This is the underside of a turret's gun body. It turns on the stand and carries the pan servo; 20 a year.

Datum: the pan axis, with z 0 at the gun's centre line and the gun towards −x.

- Thrust washer: 32 mm outside, 26.8 mm bore, top at z −16.
- Fixed neck: 23.6 mm diameter, flaring at 45 degrees from z −14.8 to 26.4 mm, top at z −11.8. It must hold the body down.
- A separate cap forms the bearing's +y half, below z −11.3. It runs from x −20.5 to 20.5 and is 3 mm thick at its screws. Its screws enter along −y at x ±18.2, z −13.65.
- Servo, shaft down on the axis: case 22.8 x 12.2 mm centred at x 5.3, front at z −11.3. Ears 32.3 mm long, seated at z −7; holes at 27.8 mm centres.
- Octagonal shell, 32 mm across flats, x −20.5 to 26, lower edge z −5.8, walls 2 mm, front 6 mm. Screws in 7 mm square bosses at x −17 and 22, y ±10.5.

Loads: 50 N down; 65 N lift on the flare, either at +x, shared with the cap, or at −y, on this piece alone.

The neck's flare is wider than its journal, so this piece can't drop over it. It holds half the bearing and slides on from the side before the cap closes it.

It is printed in PLA with the bearing side up, so that the bore and the thrust face come out smooth. It then stands on its pad, and the seam face round the pad, 2 mm off the bed, is printed on support.

The bore is 24 mm, 0.2 mm of play a side. A 45 degree lip reaches 1.2 mm under the flare; it is 1 mm thick at its edge and 2.4 mm at its root. A round skirt of 32 mm matches the washer and passes the 50 N to it.

The servo drops into a window of 23.3 x 12.7 mm and its ears lie on a seat at z −7, with 4.3 mm of plastic below for their screws. A pad 2 mm high locates the shell inside its walls with 0.2 mm of play. The four shell screws come from below, their heads recessed, with 3 mm of plastic under each.

CAD program (CadQuery, mm):

```python
"""Body floor."""

import math
import cadquery as cq

PLAY = 0.2  # a side, where printed pieces are pushed together
RUN = 0.2  # a side, in the pan bearing
LEAD_IN = 0.5
SCREW_LONG = 8
PILOT, CLEAR, HEAD_ROOM = 1.6, 2.4, 4.4
GRIP = 3  # plastic under the head of a long screw
PILOT_DEEP = SCREW_LONG - GRIP + 1
SERVO_L = 22.8
SERVO_W = 12.2
SERVO_UP = 6.8
SERVO_AXIS = 6.1  # from the nearer end of the case
SERVO_MID = SERVO_AXIS - SERVO_L / 2
EARS_L, EAR_T, EAR_PITCH = 32.3, 2.5, 27.8
EAR_HOLES = [(SERVO_MID + side * EAR_PITCH / 2, 0) for side in (-1, 1)]
SERVO_WINDOW = (SERVO_L + 0.5, SERVO_W + 0.5)
HORN_FLOAT = 0.5  # the servo's window is cut this far below the end of the bore
BODY_AF = 32
BODY_FRONT = -20.5
BODY_REAR = 26
BODY_HALF = BODY_AF / 2
BODY_FLAT = BODY_HALF * math.tan(math.pi / 8)  # half of one of its eight faces
BODY_BEVEL = 1
BODY_WALL = 2
BODY_FRONT_WALL = 6
BODY_SPLIT, BODY_PAD = -5.8, 2  # the seam of floor and shell, and the pad above it
BODY_SCREWS = [(x, y) for x in (BODY_FRONT + 3.5, BODY_REAR - 4) for y in (-10.5, 10.5)]
BODY_BOSS = 7
PAN_SERVO_Z = -4.5  # leaves 2.3 over the servo's base, for makes with a taller case
WASHER_T = 0.5
SKIRT_D = BODY_AF
NECK_D = 23.6
FLARE_D = 26.4
LIP_FROM = 1.5
BORE_TOP = PAN_SERVO_Z - SERVO_UP  # the end of the bearing's bore in the body
CAP_SCREW_X, CAP_SCREW_Z = 18.2, (BORE_TOP - BODY_HALF) / 2


def bearing_bore():
    """The room for the hub's neck in the body's floor and its cap; the 45 degree lip holds the body down."""
    lip, flare, start = NECK_D / 2 + RUN, FLARE_D / 2 + RUN, LIP_FROM - WASHER_T - BODY_HALF
    return (
        cq.Workplane("XZ")
        .polyline([(0, -BODY_HALF), (lip, -BODY_HALF), (lip, start), (flare, start + flare - lip), (flare, BORE_TOP), (0, BORE_TOP)])
        .close()
        .revolve(360, (0, 0, 0), (0, 1, 0))
    )


def cap_screws():
    return [(side * CAP_SCREW_X, CAP_SCREW_Z) for side in (-1, 1)]


def body_room(play=0):
    """The plan of the room inside the gun body, between its four screw bosses."""
    front, rear = BODY_FRONT + BODY_FRONT_WALL, BODY_REAR - BODY_WALL
    return (
        cq.Sketch()
        .push([((front + rear) / 2, 0)])
        .rect(rear - front - 2 * play, BODY_AF - 2 * BODY_WALL - 2 * play)
        .reset()
        .push(BODY_SCREWS)
        .rect(BODY_BOSS + 2 * play, BODY_BOSS + 2 * play, mode="s")
        .reset()
    )


ear_seat = PAN_SERVO_Z - EAR_T
floor = (
    cq.Workplane("YZ")
    .workplane(offset=BODY_FRONT)
    .polyline([(-BODY_FLAT, -BODY_HALF), (BODY_FLAT, -BODY_HALF), (BODY_HALF, -BODY_FLAT), (BODY_HALF, BODY_SPLIT), (-BODY_HALF, BODY_SPLIT), (-BODY_HALF, -BODY_FLAT)])
    .close()
    .extrude(BODY_REAR - BODY_FRONT)
    .faces(">X")
    .edges("not >Z")
    .chamfer(BODY_BEVEL)
)

# the skirt that lies on the thrust washer
floor = floor.union(
    cq.Workplane("XY", origin=(0, 0, -BODY_HALF)).circle(SKIRT_D / 2).extrude(BODY_HALF - BODY_FLAT)
)

# the pad that locates the shell
floor = floor.union(
    cq.Workplane("XY", origin=(0, 0, BODY_SPLIT)).placeSketch(body_room(PLAY)).extrude(BODY_PAD)
)
floor = floor.faces(">Z").edges().chamfer(LEAD_IN)

floor = floor.cut(bearing_bore())

# the seat of the bearing cap
floor = floor.cut(
    cq.Workplane("XY", origin=(0, 0, BORE_TOP - BODY_HALF))
    .box(2 * (PLAY - BODY_FRONT), BODY_AF, BODY_HALF, centered=(True, False, False))
)
floor = floor.cut(
    cq.Workplane("XZ", origin=(0, GRIP, 0))
    .pushPoints(cap_screws())
    .circle(PILOT / 2)
    .extrude(GRIP + PILOT_DEEP)
)

# the seat of the servo's ears
floor = floor.cut(
    cq.Workplane("XY", origin=(-SERVO_MID, 0, ear_seat))
    .box(EARS_L + 1, SERVO_WINDOW[1], BODY_HALF, centered=(True, True, False))
)
floor = floor.cut(
    cq.Workplane("XY", origin=(-SERVO_MID, 0, BORE_TOP - HORN_FLOAT))
    .box(*SERVO_WINDOW, BODY_AF, centered=(True, True, False))
)
floor = floor.cut(
    cq.Workplane("XY", origin=(0, 0, ear_seat))
    .pushPoints([(-x, y) for x, y in EAR_HOLES])
    .circle(PILOT / 2)
    .extrude(BORE_TOP - ear_seat)
)

floor = floor.cut(
    cq.Workplane("XY").pushPoints(BODY_SCREWS).circle(CLEAR / 2).extrude(-BODY_AF)
)
floor = floor.cut(
    cq.Workplane("XY", origin=(0, 0, BODY_SPLIT - GRIP))
    .pushPoints(BODY_SCREWS)
    .circle(HEAD_ROOM / 2)
    .extrude(-BODY_HALF)
)

result = floor
```
